In each pole of a 30 A switch, this conductor joins the supply terminal to the fixed contact. Datum: terminal screw axis, on the top of a moulded seat.

- An M5 screw with an 11 mm washer clamps the supply wire's ring here, into a nut trapped below.
- The fixed contact, a pad of 7 x 5 x 1.5 mm, is brazed on 26 mm from the terminal.
- Between the two, an arc chamber's end rib leaves a gap 17 mm wide; the rib's outer side is 9 mm from the terminal.
- The seat has 3.1 mm pilots for 3.5 mm tapping screws, 11.5 mm to each side of the terminal, and is 35 mm wide there.
- The arc must be able to run off the contact without meeting a screw.
- Tightening the terminal must not turn the conductor.
- 9,000 a year.

The current needs little copper, but the arc and the terminal screw decide the outline. It is a flat T, blanked from 2 mm copper and silver plated. At 9,000 a year, one small die pays.

The stem is 14 mm wide, so it passes the 17 mm gap with 1.5 mm on each side. Its section of 28 mm² carries 30 A at 1.1 A/mm². It runs 5 mm past the contact's centre, enough to carry the whole pad.

The crosspiece is 33 mm wide and starts 5 mm from the terminal, outside the arc chamber. Both tapping screws sit there, so the copper around the contact is bare and the arc has a clear run. Two screws 23 mm apart also hold the strap against the terminal's torque. Their heads clear the 11 mm washer by about 2.7 mm.

CAD program (OpenSCAD, mm):

```openscad
// Line strap. About its terminal. It is screwed down outside the chute, so the arc runs off the tip along bare copper.

$fn = 96;

M5_CLEAR = 5.5;
ST_CLEAR = 4;
STRAP_T = 2;
STRAP_W = 14;
LINE_FIX = [-11.5, 11.5];
CORNER_R = 2;

module holes(places, d) {
    for (p = places)
        translate(p) circle(d = d);
}

module outline() {
    translate([-12, 0]) square([38, STRAP_W], center = true);
    translate([1, 0]) square([12, 2 * LINE_FIX[1] + 10], center = true);
}

// Rounds the outer and the inner corners
module rounded(r) {
    offset(r = r) offset(delta = -r)
        offset(r = -r) offset(delta = r)
            children();
}

linear_extrude(height = STRAP_T)
    difference() {
        rounded(CORNER_R) outline();
        holes([for (v = LINE_FIX) [0, v]], ST_CLEAR);
        holes([[0, 0]], M5_CLEAR);
    }
```
